- Forms the floor and both end walls of an outdoor rover's hull. 150 a year.
- Datum: centre of the floor's underside; x across, y lengthwise, z up.
- Side walls: inner faces at x ±253. Their lower outline runs flat to y ±269, rises at 45 degrees to y ±292, z 23, then upright to z 130.7, where the hull's top begins. Both joints are continuous.
- Battery, 5.2 kg: two straps pull on M5 threads at x ±182, y ±40.
- Bumpers: M5 threads in each end wall at x ±173, z 72 and 88.
- M3 threads in each end wall at x ±242, z 112, blanked by screws with a sealing patch.
- Sockets, x seen from outside: 12.2 mm hole at (-134, 82) in both end walls. Rear wall also: 22.3 mm at (110, 95) and (-100, 95), 12.2 mm at (55, 93), 16.2 mm at (-45, 87).
- Rain, dust and stones from below.

One sheet can make the floor, both bevels and both end walls, which leaves no seam across the underside. I use 3 mm aluminium 5052-H32, because it bends and welds well. It is laser cut and bent four times by 45 degrees at 4 mm inside radius; 150 a year doesn't justify a press tool.

The sheet is 506 mm wide and fits between the side walls, so its long edges are welded to them. It weighs about 818 × 506 × 3 mm × 2.68 g/cm³ = 3.3 kg.

Three millimetres is too thin for good M5 threads. The straps therefore get clinch studs in 5 mm holes and the bumpers get blind clinch nuts in 6.4 mm holes, closed against water. These holes are drilled, since clinch parts need a closer size than the laser holds. The socket holes are laser cut. Each end wall also has two M3 threads near its upper corners.

The model, in CadQuery:

```python
"""Hull tub. Heights count from the ground, so the floor's underside, the brief's z 0, lies at z = FLOOR_Z = 139."""

import math
import cadquery as cq

HULL_X, HULL_Y, FLOOR_Z, CHINE = 258, 292, 139, 23  # half width, half length, ground clearance, bevel under each end
TUB_T = 3
SIDE_T = 5
TOP_T = 5
DECK_T = 2
TUB_BEND = 4
INNER_X = HULL_X - SIDE_T
DECK_Y = 251
DECK_Z = 322
FOAM_GAP = 1
TOP_Z = DECK_Z - DECK_T - FOAM_GAP
TOP_Y = DECK_Y - (DECK_T + FOAM_GAP) * math.tan(math.pi / 8)
BROW_Z = TOP_Z - (HULL_Y - TOP_Y)
WALL_Z = BROW_Z - TOP_T * math.sqrt(2)
WALL_SCREW = (242, 251)
BRACKET_X = 173
BRACKET_SCREWS = (211, 227)
PLUG_AT = (-134, 221)
PANEL_HOLES = {"stop": (110, 234, 22.3), "reset": (55, 232, 12.2), "switch": (-100, 234, 22.3), "charge": (-45, 226, 16.2)}  # rear wall, above the bumper
STRAP_Y = 40
STUD_X = 182


def end_wall(end):
    """The outer face of the front (0) or rear (1) wall; its y is the height."""
    s = 1 if end else -1
    return cq.Workplane(cq.Plane(origin=(0, s * HULL_Y, 0), xDir=(-s, 0, 0), normal=(0, s, 0)))


BRACKET_SPOTS = [(s * BRACKET_X, z) for s in (-1, 1) for z in BRACKET_SCREWS]
WALL_SPOTS = [(s * WALL_SCREW[0], WALL_SCREW[1]) for s in (-1, 1)]
NUT_D = 6.4  # drilled, since the laser doesn't hold a clinch nut's size


def mirrored(half):
    """A line that runs on through its mirror image."""
    return half + [(-u, z) for u, z in half[::-1]]


def block(inset, r):
    """The tub's filled section, moved in from the outer face by inset, with bends of radius r."""
    shift = inset * math.tan(math.pi / 8)
    line = mirrored([
        (HULL_Y - inset, WALL_Z),
        (HULL_Y - inset, FLOOR_Z + CHINE + shift),
        (HULL_Y - CHINE - shift, FLOOR_Z + inset),
    ])
    return (
        cq.Workplane("YZ")
        .polyline(line)
        .close()
        .extrude(INNER_X, both=True)
        .edges("|X and (not >Z)")
        .fillet(r)
    )


part = block(0, TUB_BEND + TUB_T).cut(block(TUB_T, TUB_BEND))

for end in (0, 1):
    part = (
        part
        .cut(end_wall(end).pushPoints([PLUG_AT]).circle(6.1).extrude(-TUB_T))
        .cut(end_wall(end).pushPoints(BRACKET_SPOTS).circle(NUT_D / 2).extrude(-TUB_T))
        .cut(end_wall(end).pushPoints(WALL_SPOTS).circle(3 / 2).extrude(-TUB_T))
    )
for x, z, d in PANEL_HOLES.values():
    part = part.cut(end_wall(1).center(x, z).circle(d / 2).extrude(-TUB_T))

studs = (
    cq.Workplane("XY", origin=(0, 0, FLOOR_Z))
    .rarray(2 * STUD_X, 2 * STRAP_Y, 2, 2)
    .circle(5 / 2)
    .extrude(TUB_T)
)

result = part.cut(studs)
```
